Above a press, service staff hang hand tackle from a steel bar. This part carries that bar from a floor plate overhead.

Requirements, measured from the middle of the bar's top face:

- The bar is 500 long, 90 wide and 25 thick. Its two hanging threads are 180 mm either side of the middle, on its centre line.
- The floor's underside is 118 mm above the bar. The floor reaches 145 mm either side of the middle along the bar.
- Load: 100 kg, all of it on one thread in the worst case.
- Floor and bar are of weldable steel and stay indoors.
- Yearly need: four.

The hanging threads lie 35 mm outside the floor plate, so a straight-sided plate would leave the bar's ends to carry the load in bending. I make the part a trapezium: 270 mm wide at the floor and 460 mm at the bar. Its foot runs 50 mm past each thread, so the load passes straight up into the plate.

It stops 10 mm short of the floor's edges and 20 mm short of the bar's ends, which leaves room to carry the fillet welds round.

S235 of 10 mm is far stronger than 981 N asks, and gives a stiff edge for welding. The outline is four straight laser cuts, with no holes and no folds. The height is exactly the 118 mm between bar and floor.

The part in CadQuery (millimetres):

```python
"""Bar hanger web."""

import cadquery as cq

PLATE = 10
FACING = 2  # milled off a datum face after welding
CAP_Z = 3205
CAP_PLATE = (140, 970, 25 - FACING)
CROWN_PLATE = (295, 970, 25)
CROWN_Z = CAP_Z + CAP_PLATE[2] + CROWN_PLATE[2] - FACING
BRIDGE_Y = 135
BRIDGE_Z = 3400
BRIDGE_T = 6
HOIST_BAR = (90, 500, 25)

height = BRIDGE_Z - BRIDGE_T - CROWN_Z - HOIST_BAR[2]
foot = HOIST_BAR[1] / 2 - 2 * PLATE
web = (
    cq.Workplane("YZ")
    .polyline([(-foot, 0), (foot, 0), (BRIDGE_Y, height), (-BRIDGE_Y, height)])
    .close()
    .extrude(PLATE / 2, both=True)
)

result = web
```
